Both plugs of a charging cable need their contacts kept clean and dry in a car boot. One cap should fit either plug.

From its face backwards, each nose is a D: radius 25.35 mm growing to 25.8 at 33.5 mm, the flat 18.15 growing to 18.6 mm above the axis. One nose has pockets in its sides from 4.5 to 14.5 mm behind the face. The other has a latch hook above the flat between 26 and 31 mm, its underside 21.5 mm above the axis.

The cap hangs on a bought TPE band, 5 × 2.2 mm, leaving opposite the flat. People pull it off with gloves, and may tug the band with 25 N. IP54, −25 to +50 °C, 40,000 a year.

A soft cap can grip by its own stretch, so I mould it in TPE and need no catch.

The cup is 35.5 mm high, including a 2.2 mm floor. Its walls stand clear of the nose, and three inner ribs, 0.4 mm tight a side, do the gripping and sealing. On the nose with pockets the first rib crosses them, but the other two lie behind and seal all round. The wall, about 2 mm thick, passes under the latch hook with roughly 0.8 mm to spare as moulded. On the nose the ribs push it out by up to 0.4 mm, which leaves about 0.4 mm.

A tab beyond the flat, 27 mm wide at its root and 15 mm at its end, gives gloved fingers a hold.

The cap is moulded onto the band's end, which lies 5 mm deep in a lug of the brim. The joint covers 33 mm², so 25 N gives 0.8 MPa. That bond needs a pull test.

CAD program (FreeCAD, mm):

```python
"""Dust cap. z counts from the outside of its floor, so the nose's face lies at z = CAP_FLOOR; the nose's flat is towards +y."""

import math

import FreeCAD as App
import Part
from FreeCAD import Vector

NOSE_R, NOSE_FLAT, NOSE_CORNER = 25.8, 18.6, 6
NOSE_TAPER, NOSE_L = 0.45, 33.5
CAP_H, CAP_FLOOR, CAP_WALL, CAP_GAP, CAP_BRIM = 35.5, 2.2, 2, 0.4, 4.2
CAP_RIBS, CAP_GRIP, TAB_END, TAB_ROOT_W, TAB_TIP_W = (10, 18.5, 27), 0.4, 46, 27, 15
STRAP_W = 5
STRAP_T = CAP_FLOOR
STRAP_ROOT = 34
STRAP_LAP, SOCKET_W = 5, 7  # the cap is moulded onto the end of a straight band, and not in one shot with it


def dee(out, z=0):
    """The nose's outline, round with a flat, grown by out."""
    r, flat = NOSE_R + out, NOSE_FLAT + out
    corner = max(NOSE_CORNER + out, 1)
    # centre of the right corner's arc, and the direction in which it meets the round
    y = flat - corner
    x = math.sqrt((r - corner) ** 2 - y * y)
    angle = math.atan2(y, x)
    middle = (angle + math.pi / 2) / 2
    round_x, round_y = r * math.cos(angle), r * math.sin(angle)
    mid_x, mid_y = x + corner * math.cos(middle), y + corner * math.sin(middle)
    return Part.Wire([
        Part.Arc(Vector(-round_x, round_y, z), Vector(0, -r, z), Vector(round_x, round_y, z)).toShape(),
        Part.Arc(Vector(round_x, round_y, z), Vector(mid_x, mid_y, z), Vector(x, flat, z)).toShape(),
        Part.LineSegment(Vector(x, flat, z), Vector(-x, flat, z)).toShape(),
        Part.Arc(Vector(-x, flat, z), Vector(-mid_x, mid_y, z), Vector(-round_x, round_y, z)).toShape(),
    ])


def dee_between(start, out0, end, out1):
    return Part.makeLoft([dee(out0, start), dee(out1, end)], True)


def nose_out(x):
    return NOSE_TAPER * (x / NOSE_L - 1)


def band_end(lug, length=STRAP_LAP):
    """The band's end, as it lies in a lug that reaches so far towards -y."""
    return Part.makeBox(STRAP_W, length, STRAP_T, Vector(-STRAP_W / 2, STRAP_LAP - lug - length, 0))


def plate(wire):
    return Part.Face(wire).extrude(Vector(0, 0, CAP_FLOOR))


def polygon(*points):
    return Part.makePolygon([Vector(x, y, 0) for x, y in points + points[:1]])


tab = plate(polygon((TAB_ROOT_W / 2, NOSE_FLAT), (TAB_TIP_W / 2, TAB_END), (-TAB_TIP_W / 2, TAB_END), (-TAB_ROOT_W / 2, NOSE_FLAT)))
tip_edges = [e for e in tab.Edges if e.CenterOfMass.y > TAB_END - 0.01 and e.BoundBox.ZLength > CAP_FLOOR / 2]
tab = tab.makeFillet(5, tip_edges)
socket = plate(polygon((-SOCKET_W / 2, -STRAP_ROOT), (SOCKET_W / 2, -STRAP_ROOT), (SOCKET_W, -NOSE_R), (-SOCKET_W, -NOSE_R)))
brim = plate(dee(CAP_BRIM)).fuse(tab).fuse(socket).removeSplitter()

cap = brim.fuse(dee_between(CAP_FLOOR, CAP_GAP + CAP_WALL, CAP_H, CAP_GAP + CAP_WALL - 0.35))
cap = cap.cut(dee_between(CAP_FLOOR, CAP_GAP - 0.5, CAP_H, CAP_GAP))
cap = cap.makeFillet(0.5, [e for e in cap.Edges if e.CenterOfMass.z > CAP_H - 0.01])
for z in CAP_RIBS:
    tight = nose_out(z - CAP_FLOOR) - CAP_GRIP
    rib = dee_between(z - 1.2, 1, z + 1.2, 1)
    rib = rib.cut(dee_between(z - 1.2, 0.6, z, tight)).cut(dee_between(z, tight, z + 1.2, 0.6))
    cap = cap.fuse(rib)
cap = cap.cut(band_end(STRAP_ROOT))

result = cap
Part.show(result)
```
